Lift for a small folding drone comes from two-bladed rotors, and this is the blade for those that turn clockwise seen from above. Peak speed is 13,700 rpm, where a pair must lift 1.2 N for 11 mN·m.

The blade swings freely on an upright steel shoulder, 2.8 mm in diameter and 3.5 mm long between a flat hub below and a 5 mm screw head above. This pivot is 4.25 mm from the rotor's axis; the other blade's pivot is opposite. Spin alone must throw the blade straight.

The hull comes within 69 mm of the rotor's axis, so stay inside 65 mm. The arm's top lies 7.8 mm below the hub's upper face. Blades strike grass and fingers now and then. Yearly quantity: 400,000.

Nylon (PA6) fills thin edges in the mould and survives knocks, so the blade is injection moulded in it. The edges are 0.5 mm thick and blunt, for filling and for fingers.

The tip lies 55 mm from the pivot, about 59 mm from the rotor's axis. The chord grows to 14.4 mm at 25 mm out and falls to 4.8 mm at the tip. Outer sections meet the air faster, so the pitch drops from 20° near the root to 9° at the tip. Thickness falls from 1.7 to 0.8 mm, which keeps the weight inboard.

The blade weighs about 0.7 g, with its centre 28.6 mm from the axis, and pulls with 40 N at full speed. Just outside the root the section is about 5.3 mm², so the pull alone gives 8 MPa.

The root is 5.6 mm across and 3.3 mm high, with a 3.0 mm hole. That leaves 0.2 mm of play in height and in diameter, so the blade swings out by itself.

The part in CadQuery (millimetres):

```python
"""CW blade."""

import math
import cadquery as cq

LEAD_IN = 0.3
BLADE_ROOT_D, BLADE_ROOT_H, BLADE_Z, BLADE_EDGE = 5.6, 3.3, 1.6, 0.5  # blunt edges
SHOULDER_D = 2.8
BLADE = [(1.8, 3.4, 0, 18, 1.7), (6, 7, 0, 20, 1.5), (11, 11.4, -0.1, 19, 1.4), (17, 14, -0.3, 17, 1.3), (25, 14.4, -0.4, 15, 1.2),
         (34, 13, -0.2, 13, 1.1), (43, 10.6, 0, 11, 1), (50, 8, 0, 10, 0.9), (55, 4.8, -0.2, 9, 0.8)]  # from the pivot: chord, sweep, pitch, thickness


def tan(angle):
    return math.tan(math.radians(angle))


def camber(chord, sweep, pitch):
    """Trailing edge, middle and leading edge of a blade section's mean line."""
    return [(sweep + k * chord / 2, BLADE_Z + k * chord / 2 * tan(pitch) + 0.03 * chord * (k == 0)) for k in (-1, 0, 1)]


def make_ccw_blade():
    sections = []
    for x, chord, sweep, pitch, thick in BLADE:
        lift = (BLADE_EDGE / 2, thick / 2, BLADE_EDGE / 2)
        upper, lower = ([(y, z + s * t) for (y, z), t in zip(camber(chord, sweep, pitch), lift)] for s in (1, -1))
        section = (
            cq.Workplane("YZ", origin=(x, 0, 0))
            .moveTo(*upper[0])
            .threePointArc(upper[1], upper[2])
            .lineTo(*lower[2])
            .threePointArc(lower[1], lower[0])
            .close()
        )
        sections.append(section.val())
    root = cq.Workplane("XY").circle(BLADE_ROOT_D / 2).extrude(BLADE_ROOT_H)
    return (
        cq.Workplane(obj=cq.Solid.makeLoft(sections))
        .union(root)
        .copyWorkplane(cq.Workplane("XY", origin=(0, 0, BLADE_ROOT_H)))
        .pushPoints([(0, 0)])
        .cskHole(SHOULDER_D + 0.2, SHOULDER_D + 0.2 + 2 * LEAD_IN, 90)
    )


def make_cw_blade():
    return make_ccw_blade().mirror("XZ")


result = make_cw_blade()
```
